The propeller hub joins two folding blades to a drone's motor. z = 0 is the motor's top, a 32 mm flat with four M3 threads on a 26 mm circle, 70 degrees to either side of the blades' line. A shaft head, 13 mm across and 1.5 mm high, stands in its middle.

Each blade turns about an upright axis 16 mm from the centre and must swing at least 90 degrees each way, then stop. Its eye is 20 mm across and 8 mm thick, with an 8 mm bore. With washers and a spring it needs 9.35 mm of height. A flat tie bar, 12 mm wide with 4.1 mm holes over both axes, lies on top.

At 6,000 rpm each blade pulls outward with 1,450 N. Lift is 117 N at worst, torque 2.5 N m. 400 a year.

The blades' pull governs. It acts on two posts, 7.8 mm across, each with an M4 thread through it for the tie bar's screws. If a post stood alone, 1,450 N at 4.85 mm above its foot would give 7,030 / 43.4 mm³ = 162 MPa. The bar ties the tops together and lowers that. 7075-T6 yields at about 500 MPa; because the load returns on every flight, the threaded posts still need a spin test.

The hub is milled from flat bar in two set-ups. A 3 mm foot, 32 mm across, carries the M3 screws. The blade seats stand at 6.8 mm, above the 3 mm screw heads, so the blades pass over them.

A middle block, 11.4 x 17 mm, stops each blade at 92 degrees. Posts and block share one height, 16.15 mm, cut in a single facing pass. The bar therefore clamps metal to metal and the blades stay free to turn. A recess 13.05 mm wide and 2 mm deep clears the shaft head.

The model, in build123d:

```python
"""Hub."""

import math
from build123d import *

M3_CLEAR = 3.4
CAP_FLAT = 32
SHAFT_HEAD = (13, 1.5)
HUB_PCD, HUB_T, HUB_W, HUB_STEP, PIVOT_AT, HUB_SCREW_ANGLE = 26, 3, 17, 6.8, 16, 70
BLADE_R, BLADE_T, BLADE_WASHER, BLADE_PLAY = 10, 6, 0.5, 0.3
POST_D = 7.8
WAVE_GAP = 0.35
EYE_BOSS = 2
BLADE_Z = HUB_STEP + WAVE_GAP + BLADE_WASHER + EYE_BOSS + BLADE_T / 2
HUB_H, BLOCK_X = BLADE_Z + BLADE_T / 2 + BLADE_WASHER, PIVOT_AT - BLADE_R - BLADE_PLAY
BASE = (Align.CENTER, Align.CENTER, Align.MIN)


def polar(r, degrees):
    return r * math.cos(math.radians(degrees)), r * math.sin(math.radians(degrees))


def turned(profile):
    """A solid of revolution about z from (radius, z) corners."""
    with BuildPart(mode=Mode.PRIVATE) as p:
        with BuildSketch(Plane.XZ):
            Polygon(*profile, align=None)
        revolve(axis=Axis.Z)
    return p.part


def rod(d, start, end):
    start, end = Vector(start), Vector(end)
    return Solid.make_cylinder(d / 2, (end - start).length, Plane(start, z_dir=end - start))


HUB_SCREWS = [polar(HUB_PCD / 2, a + s * HUB_SCREW_ANGLE) for a in (0, 180) for s in (-1, 1)]

pivots = [(-PIVOT_AT, 0), (PIVOT_AT, 0)]
with BuildPart() as p:
    with BuildSketch() as foot:
        Circle(CAP_FLAT / 2)
        SlotCenterToCenter(2 * PIVOT_AT, HUB_W)
        fillet([v for v in foot.vertices() if abs(v.X) < PIVOT_AT - 1], 3.2)
    extrude(amount=HUB_T)
    with BuildSketch():
        SlotCenterToCenter(2 * PIVOT_AT, HUB_W)
    extrude(amount=HUB_STEP)
    Box(2 * BLOCK_X, HUB_W, HUB_H, align=BASE)
    with Locations(*pivots):
        add(turned([(0, 0), (POST_D / 2, 0), (POST_D / 2, HUB_H - 0.3), (POST_D / 2 - 0.3, HUB_H), (0, HUB_H)]))
        Hole(2)
    add(rod(SHAFT_HEAD[0] + 0.05, (0, 0, 0), (0, 0, SHAFT_HEAD[1] + 0.5)), mode=Mode.SUBTRACT)
    with Locations(*HUB_SCREWS):
        Hole(M3_CLEAR / 2)

result = p.part
```
